One handle works all poles of a 700 A breaker, swinging 20° up and 22.35° down, and must survive a 250 N push at its cap while closing the cover's opening in every position. From its pivot, it sits on a steel bridge 70.5 mm out and 23 mm high, with two holes 12 mm apart across for 4.2 mm tapping screws, which reach 14 mm beyond it; the cover has an opening 41.2 mm wide that reaches 41 mm above and below the pivot, between cheeks of 74.5 mm inner radius, and two frames 48 mm apart stand in the way of anything that trails below. The cap rests 95 mm out with its top at 98 mm, grips with barbs 81.5 mm out on both sides, and has a tongue 33 mm wide and 4 mm thick that reaches in to 89 mm; yearly need 10,000.

The 250 N push decides the foot of this handle. It acts 98 - 70.5 = 27.5 mm above the bridge, and the foot reaches 10 mm from its middle, so each of two screws takes 250 x 27.5 / 10 / 2 = 344 N. I injection mould the handle in glass-filled polyamide, for strength in the blade and in the screw threads, which is to be tested.

The blade is 40 mm wide and thickens from 11 mm at the end to 14 mm at the foot. Pockets from below keep its walls even, and bending there is only about 5 MPa.

A curved shield of 74 mm radius, 2.5 mm thick, moves with the blade 0.5 mm behind the cheeks. The opening spans about 34° either way, so the shield needs 34 + 22 = 56° upward and 54° downward; it has 56° and 58°. Its lower end narrows to about 47 mm to pass between the frames.

Side notches 1 mm deep take the cap's barbs, and a groove in the end takes its tongue.

The part in build123d (millimetres):

```python
"""Handle in the middle of its swing, with its pivot at the origin; z points out of the breaker and y up."""

from math import radians, tan
from build123d import *

def turned(point, angle):
    return Vector(point).rotate(Axis.Z, angle)


def polar(radius, angle):
    return turned((radius, 0), angle)


HALF_H = 210
SIDES = (-1, 1)
DRAFT, SKIN, PLAY = 0.5, 2.5, 0.2
PILOT = 3.5
FRAME_X = 24
BRIDGE_R = 70.5
SHIELD_R = 74
SHIELD_X = 27.5
SHIELD_ENDS = (34, 148)
BLADE_R, BLADE_X, CAP_TONGUE, CAP_BARB = 95, 20, 6, 81.5
HANDLE_SCREW_X = 6
CUT = Mode.SUBTRACT


def span(size, inset=0):
    low, high = sorted(size) if isinstance(size, tuple) else (-size, size)
    return low + inset, high - inset


def patch(xs, ys, mode=Mode.ADD, at=(0,)):
    (x0, x1), (y0, y1) = span(xs), span(ys)
    with Locations(*[(x + x0, y0) for x in at]):
        Rectangle(x1 - x0, y1 - y0, align=Align.MIN, mode=mode)


def discs(diameter, points, mode=Mode.ADD):
    with Locations(*points):
        Circle(diameter / 2, mode=mode)


def outline(*corners, r=0):
    with BuildSketch(mode=Mode.PRIVATE) as shape:
        Polygon(*map(Vector, corners), align=None)
        if r:
            fillet(shape.vertices(), r)
    add(shape.sketch)


def block(xs, us, d0, d1, mode=Mode.ADD, at=(0,)):
    with BuildSketch(mode=Mode.PRIVATE) as plan:
        patch(xs, us, at=at)
    drafted(plan, d0, d1, mode)


def boss(diameter, points, d0, d1, mode=Mode.ADD):
    with BuildSketch(mode=Mode.PRIVATE) as plan:
        discs(diameter, points)
    drafted(plan, d0, d1, mode)


def drafted(plan, d0, d1, mode=Mode.ADD, plane=Plane.XY, draft=DRAFT):
    """Pads or pockets that narrow by the draft from d0 to d1."""
    pads = [Solid.extrude_taper(face, (0, 0, abs(d1 - d0)), draft) for face in plan.sketch.faces()]
    add([plane.offset(d0) * (pad if d1 > d0 else pad.mirror(Plane.XY)) for pad in pads], mode=mode)


def ridge(section, xs, d0, d1, mode=Mode.ADD):
    """A side section run across xs, with drafted ends."""
    with BuildPart(mode=Mode.PRIVATE) as run:
        extrude(section.sketch, HALF_H, both=True)
        block(xs, 2 * HALF_H, d0, d1, Mode.INTERSECT)
    add(run.part, mode=mode)


def blade_half(radius):
    return 5.5 + (BLADE_R - radius) * tan(radians(4))


def blade_section(low, high, inset=0):
    outline(*[(s * (blade_half(r) - inset), r) for s, r in ((-1, low), (1, low), (1, high), (-1, high))])


def handle_hollows(mode=CUT):
    for xs in (1.8, (10.2, 17.5), (-17.5, -10.2)):
        block(xs, 3.8, BRIDGE_R, BLADE_R - CAP_TONGUE - 2, mode)
    boss(PILOT, [(s * HANDLE_SCREW_X, 0) for s in SIDES], BRIDGE_R, BLADE_R - CAP_TONGUE - 2, mode)


def cap_notches(reach=1, mode=CUT):
    with Locations(*[(s * (BLADE_X - 1 + reach), 0, CAP_BARB - 1.5) for s in SIDES]):
        Box(2 * reach, 16, 3.2, mode=mode)


with BuildPart() as handle:
    with BuildSketch(Plane.YZ, mode=Mode.PRIVATE) as shield:
        outline((0, 0), *[polar(150, angle) for angle in SHIELD_ENDS])
        Circle(SHIELD_R, mode=Mode.INTERSECT)
        Circle(SHIELD_R - SKIN, mode=CUT)
    ridge(shield, SHIELD_X, 30, BLADE_R)
    block(5, (-SHIELD_R, -53), SHIELD_R, 30, CUT, [s * (FRAME_X + 4.2) for s in SIDES])  # its tail passes between the frames
    with BuildSketch(Plane.YZ, mode=Mode.PRIVATE) as blade:
        blade_section(SHIELD_R - 2, BLADE_R)
    ridge(blade, BLADE_X, BRIDGE_R, BLADE_R + 1)
    block(BLADE_X - 0.5, 10, SHIELD_R - 2, BRIDGE_R)
    handle_hollows()
    cap_notches()
    block(17, 2.1, BLADE_R, BLADE_R - CAP_TONGUE - PLAY, CUT)

result = handle.part
```
